- Job: the top of a powered skate's welded chassis. It passes a turntable's load into the upright plates below.
- Datum: chassis centre; z = 0 is the top of the uprights.
- Uprights: plates at x = ±105 to 115 and ±143 to 155, a cross rib at y = ±5, end plates at y = ±180 to 190. Ledges at x = ±169 to 182, top at z = 0.
- Thin covers begin at x = ±178.5.
- Turntable: washers of 150 x 190 and 60 x 85 mm and a slide ring of 250 x 280 mm, all centred, undersides at z = 9.5. The disc's underside is at z = 12.
- King pin: foot 56 mm across, at the centre.
- Load: 98.1 kN down, 33 kN sideways at the king pin.
- Water gets under the disc and must drain.
- 300 a year.

The deck has to be stiff under the bearing washers and flat where they lie. It is a 10 mm S355 plate, laser-cut to 356 x 380 mm. That reaches the end plates' outer faces and laps 9 mm over each ledge, with 0.5 mm left to the covers.

The large washer lies between the inner uprights, and the rib carries the middle. Spread over that washer alone, the load is 98,100 / 10,680 = 9 MPa.

Three ring seats are milled 0.5 mm deep after welding, since welding would pull finished seats out of flat. Their outer edges, 190.3 and 85.3 mm across, centre the bearing washers. The slide ring gets more play, in a seat of 249 to 281 mm.

The centre hole is 56.4 mm, so the king pin's foot drops in and can be welded from both faces. Four 8 mm drains lie on a 110 mm circle, between the two bearing seats and clear of the rib. Alone they would miss the need: water that comes in past the slide ring would be held outside the large bearing, whose washer stands 0.5 mm proud, and would reach them only through its needles. So four more 8 mm drains, at x = ±94 and y = ±44 mm, lie between the large washer's seat and the slide ring's. They stay 4.6 mm clear of the washer's seat and 7 mm clear of the inner uprights.

The model, in CadQuery:

```python
"""Deck."""

import math
import cadquery as cq

PLATE = 10
HALF_L = 190
DECK_W, DECK_CORNER, DECK_EDGE = 356, 5, 1
DRAIN_D, DRAIN_R = 8, 55  # under the turntable
OUTER_DRAIN_X, OUTER_DRAIN_Y = 94, 44  # between the large washer's seat and the slide ring's, inside the uprights
THRUST, CENTRE_THRUST = (150, 190), (60, 85)  # bore and outside of AXK 150190 and AXK 6085, with AS washers
SLIDE_ID, SLIDE_OD = 250, 280  # the rim comes down on this ring under a load set aside
DECK_SEAT = 0.5
SEATS = [(bore - 2, outside + 0.3) for bore, outside in (CENTRE_THRUST, THRUST)]  # inside, outside
SEATS += [(SLIDE_ID - 1, SLIDE_OD + 1)]
KING_FOOT_D = 56


def polar(radius, angles):
    return [(radius * math.cos(math.radians(a)), radius * math.sin(math.radians(a))) for a in angles]


DRAINS = polar(DRAIN_R, range(45, 360, 90))
DRAINS += [(s * OUTER_DRAIN_X, t * OUTER_DRAIN_Y) for s in (-1, 1) for t in (-1, 1)]

deck = (
    cq.Workplane("XY")
    .box(DECK_W, 2 * HALF_L, PLATE, centered=(True, True, False))
    .edges("|Z")
    .fillet(DECK_CORNER)
    .faces(">Z")
    .edges()
    .chamfer(DECK_EDGE)
    .faces(">Z")
    .workplane(origin=(0, 0, PLATE))
    .hole(KING_FOOT_D + 0.4)
    .pushPoints(DRAINS)
    .hole(DRAIN_D)
)

for inside, outside in SEATS:
    seat = cq.Workplane("XY", origin=(0, 0, PLATE)).circle(outside / 2).circle(inside / 2).extrude(-DECK_SEAT)
    deck = deck.cut(seat)

result = deck
```
